The screw of a drill press vise turns in a Tr22 x 5 thread cut in an iron bridge and pushes the sliding jaw with 7 kN. Measured from the floor of the jaw's socket, the bridge lies between 150 and 178 mm when the vise is shut, and starts at 22 mm when it is fully open; the thread must fill it throughout. The socket is 16 mm in diameter and 22 mm deep, with a mouth 23 mm wide and 3 mm deep. To draw the jaw back, a 5.5 mm dog point stands across the socket, centred 11 mm from the floor, with its end 4.8 mm from the axis; it must never take clamping force. An 11 mm hand bar slides crosswise through the outer end and brings 20 Nm. Grease and swarf are present. 4,000 a year.

Torque, thrust and a sliding thread call for medium carbon steel. C45 bar is turned, cross-drilled, hardened at the tip and chromed on the head only, so that thread and tip keep their size.

The thread is 162 mm long and starts 20 mm from the tip's end, so it fills the bridge from shut to open. Its 4.7° lead angle locks under load.

The tip, 15.7 mm in diameter, goes into the socket and bears on its flat end at 41 MPa. Its groove is 7.5 mm wide: the dog has 0.5 mm of play when the jaw is drawn back and 1.5 mm on the side that wear uses up. The groove's 9 mm core is the weakest section, at 7,000 N / 64 mm² = 110 MPa.

The head is 27 mm in diameter and leaves 7.9 mm of steel on each side of an 11.2 mm cross hole. A 16 mm neck below the thread's root lets the threading tool run out before the head.

The part in CadQuery (millimetres):

```python
"""Lead screw. Along z from the end of its head."""

from math import radians, tan
import cadquery as cq

SOCKET_D, SOCKET_DEPTH = 16, 22  # packed with grease
RETAINER_Y = 11  # from the socket's open end to the centre of the dog point
THREAD_D, PITCH, THREAD_L = 22, 5, 162
ROOT_D, ROOT_W, FLANK = 16.5, 1.8, 15
HEAD_D, HEAD_L, HEAD_CHAMFER = 27, 42, 1.5
NECK_D, NECK_L, THREAD_CHAMFER = 16, 7.5, 2
TIP_D, TIP_L, TIP_CHAMFER = SOCKET_D - 0.3, 20, 0.5  # hardened, with its groove
GROOVE_D, GROOVE_W = 9, 7.5
END_PLAY = 0.5  # ahead of the dog point; the rest of the groove lies behind it, so that wear puts no clamping force on it
CROSS_D, CROSS_AT = 11.2, 14
DOG_D = 5.5
SCREW_L = HEAD_L + NECK_L + THREAD_L + TIP_L
GROOVE_END = SCREW_L - SOCKET_DEPTH + RETAINER_Y + DOG_D / 2 + END_PLAY


def thread_groove(root_d, crest_d):
    """One turn of a trapezoidal groove about z, from its root to a little past the crest."""
    depth = 1.2 * (crest_d - root_d) / 2
    mouth = ROOT_W / 2 + abs(depth) * tan(radians(FLANK))
    helix = cq.Wire.makeHelix(PITCH, PITCH, root_d / 2)
    return (
        cq.Workplane("XZ", origin=(root_d / 2, 0, 0))
        .polyline([(0, -ROOT_W / 2), (depth, -mouth), (depth, mouth), (0, ROOT_W / 2)])
        .close()
        .sweep(helix, isFrenet=True)
    )


# The lathe's centre hole stays in the tip and is not drawn
start, end = HEAD_L + NECK_L, SCREW_L - TIP_L
head, neck, crest, tip, groove = HEAD_D / 2, NECK_D / 2, THREAD_D / 2, TIP_D / 2, GROOVE_D / 2
screw = (
    cq.Workplane("XZ")
    .polyline([
        (0, 0),
        (head - HEAD_CHAMFER, 0), (head, HEAD_CHAMFER),
        (head, HEAD_L - HEAD_CHAMFER), (head - HEAD_CHAMFER, HEAD_L),
        (neck, HEAD_L), (neck, start),
        (crest - THREAD_CHAMFER, start), (crest, start + THREAD_CHAMFER),
        (crest, end - THREAD_CHAMFER), (crest - THREAD_CHAMFER, end),
        (tip, end), (tip, GROOVE_END - GROOVE_W),
        (groove, GROOVE_END - GROOVE_W), (groove, GROOVE_END), (tip, GROOVE_END),
        (tip, SCREW_L - TIP_CHAMFER), (tip - TIP_CHAMFER, SCREW_L),
        (0, SCREW_L),
    ])
    .close()
    .revolve(360, (0, 0), (0, 1))
)

turn = thread_groove(ROOT_D, THREAD_D).val()
thread = (
    cq.Workplane("XY")
    .pushPoints([(0, 0, start + (k - 0.5) * PITCH) for k in range(THREAD_L // PITCH + 2)])
    .eachpoint(lambda loc: turn.moved(loc))
)
cross = cq.Workplane("YZ", origin=(0, 0, CROSS_AT)).circle(CROSS_D / 2).extrude(HEAD_D, both=True)

result = screw.cut(thread).cut(cross)
```
